Water samples of 250 mL are poured into this clear vessel and drawn through a 47 mm membrane, 0.15 mm thick; it needs marks from 100 to 250 mL in steps of 25 and 20 mm of freeboard. Heights count from the membrane's seat: the base's deck is at +0.8 mm, between 48.6 and 54 mm diameter, and an O-ring of 39 mm bore and 2 mm cord, carried by the vessel, must press with 20% squeeze on the membrane outside 41 mm. A clamp's fork with a 53 mm slot pushes down at +5 mm with 57 N and needs 12 mm of free height above that. A lid with a 77.6 mm skirt, whose ribs reach in to 77 mm, grips the top edge. Height is limited to 130 mm; it is steamed at 121 °C, and 4,500 are needed a year.

Clear, steam-proof and needed by the thousand: that suggests injection-moulded polysulfone, with walls near 2.2 mm. The marks are recesses 0.3 mm deep, longer at every 50 mL.

A 49 mm neck passes the fork's slot up to +20 mm, and a 59 mm flange takes its push at +5 mm. Above, the body widens to 73.5 mm, which puts the 250 mL level at about 87 mm and leaves 24 mm below the rim at 110.5 mm. The neck is an undercut, so the mould's cavity is split.

The O-ring is stretched 4% over a 40.6 mm lip and held by a 0.2 mm bead. Its groove ends 1.75 mm above the seat, leaving 1.6 mm over the membrane: 20% squeeze. The foot then stands on the deck, so the clamp cannot crush the ring further. A skirt round the base centres the funnel.

The flange is cored from below to keep its walls even. The rim is 77.2 mm across, for the lid's ribs.

The model, in FreeCAD:

```python
"""Funnel."""

from math import pi, sin, tan
import FreeCAD as App
import Part
from FreeCAD import Vector

WALL = 2.2
MEMBRANE_T = 0.15
DECK = 0.8
GASKET_CORD = 2
GASKET_SQUEEZE = 0.4
GROOVE_D, GROOVE_W, GROOVE_BEAD, LIP_END = 40.6, 2.5, 0.2, MEMBRANE_T + 0.1  # the gasket is stretched 4% behind the lip's bead
FOOT = MEMBRANE_T + GASKET_CORD - GASKET_SQUEEZE
FLANGE_D, FLANGE_TOP, FLANGE_END, THROAT_D = 59, 5, -4, 38
CORE_D, CORE_W, CORE_TOP = 47.8, 1.8, 2.6  # the flange is cored out from below
FUNNEL_NECK_D, FUNNEL_NECK_TOP, SHOULDER_D, SHOULDER_Z, FUNNEL_D, FUNNEL_H = 49, 20, 70.5, 32, 73.5, 110.5
RIM_D, RIM_H, RIM_R = 77.2, 2.5, 0.8
MARKS, TICK_H, TICK_DEPTH, TICK_LONG, TICK_SHORT = range(100, 251, 25), 0.8, 0.3, 32, 20  # mL; lengths in degrees

ORIGIN, AXIS = Vector(0, 0, 0), Vector(0, 0, 1)


def outline(points):
    """A closed face in XZ through the corners; a third number rounds a corner."""
    corners = [Vector(p[0], 0, p[1]) for p in points]
    rounds = []
    for i, point in enumerate(points):
        corner = corners[i]
        if len(point) < 3:
            rounds.append([corner])
            continue
        radius = point[2]
        back = (corners[i - 1] - corner).normalize()
        ahead = (corners[(i + 1) % len(corners)] - corner).normalize()
        half = back.getAngle(ahead) / 2
        reach = radius / tan(half)
        middle = (back + ahead).normalize() * (radius / sin(half) - radius)
        rounds.append([corner + back * reach, corner + middle, corner + ahead * reach])
    edges = []
    for before, after in zip(rounds[-1:] + rounds, rounds):
        edges.append(Part.LineSegment(before[-1], after[0]).toShape())
        if len(after) == 3:
            edges.append(Part.Arc(*after).toShape())
    return Part.Face(Part.Wire(edges))


FUNNEL_BORE = [(THROAT_D / 2, LIP_END), (THROAT_D / 2 + 0.1, FOOT + 1), (FUNNEL_NECK_D / 2 - WALL - 0.3, FLANGE_TOP + 0.5, 2), (FUNNEL_NECK_D / 2 - WALL, FUNNEL_NECK_TOP + 0.8, 3),
               (SHOULDER_D / 2 - WALL, SHOULDER_Z + 0.8, 4), (FUNNEL_D / 2 - WALL, FUNNEL_H, 0.5)]


def level(millilitres):
    """Height at which the funnel holds so much above the membrane."""
    left = millilitres * 1000
    for (r0, z0, *_), (r1, z1, *_) in zip(FUNNEL_BORE, FUNNEL_BORE[1:]):
        slope, step = (r1 - r0) / (z1 - z0), pi * (z1 - z0) * (r0 ** 2 + r0 * r1 + r1 ** 2) / 3
        if left < step:
            return z0 + ((r0 ** 3 + 3 * slope * left / pi) ** (1 / 3) - r0) / slope
        left -= step


def funnel_r(z):
    return (SHOULDER_D + (FUNNEL_D - SHOULDER_D) * (z - SHOULDER_Z) / (FUNNEL_H - SHOULDER_Z)) / 2


flange, lip, cored, under_rim = FLANGE_D / 2, GROOVE_D / 2, CORE_D / 2, FUNNEL_H - RIM_H
funnel = outline([
    *FUNNEL_BORE, (RIM_D / 2, FUNNEL_H, RIM_R), (RIM_D / 2, under_rim), (funnel_r(under_rim - 1), under_rim - 1, 1), (SHOULDER_D / 2, SHOULDER_Z, 6),
    (FUNNEL_NECK_D / 2, FUNNEL_NECK_TOP, 0.8), (FUNNEL_NECK_D / 2, FLANGE_TOP, 1.5), (flange, FLANGE_TOP, 1.5), (flange, FLANGE_END),
    (flange - WALL + 0.4, FLANGE_END), (flange - WALL, DECK, 0.3), (cored + CORE_W, DECK), (cored + CORE_W - 0.1, CORE_TOP, 0.6), (cored + 0.1, CORE_TOP, 0.6), (cored, DECK),
    (lip + GROOVE_W + 0.1, DECK), (lip + GROOVE_W, FOOT, 0.3), (lip + GROOVE_BEAD, FOOT), (lip, FOOT - 0.6), (lip, FOOT - GASKET_CORD / 2), (lip + GROOVE_BEAD, LIP_END + 0.15), (lip + GROOVE_BEAD, LIP_END)]).revolve(ORIGIN, AXIS, 360)
for millilitres in MARKS:
    z, arc = level(millilitres), TICK_SHORT if millilitres % 50 else TICK_LONG
    r = funnel_r(z)
    tick = outline([(r - TICK_DEPTH, z - TICK_H / 2), (r + TICK_DEPTH, z - TICK_H / 2),
                    (r + TICK_DEPTH, z + TICK_H / 2), (r - TICK_DEPTH, z + TICK_H / 2)])
    tick.rotate(ORIGIN, AXIS, -arc / 2)
    funnel = funnel.cut(tick.revolve(ORIGIN, AXIS, arc))

result = funnel
Part.show(result)
```
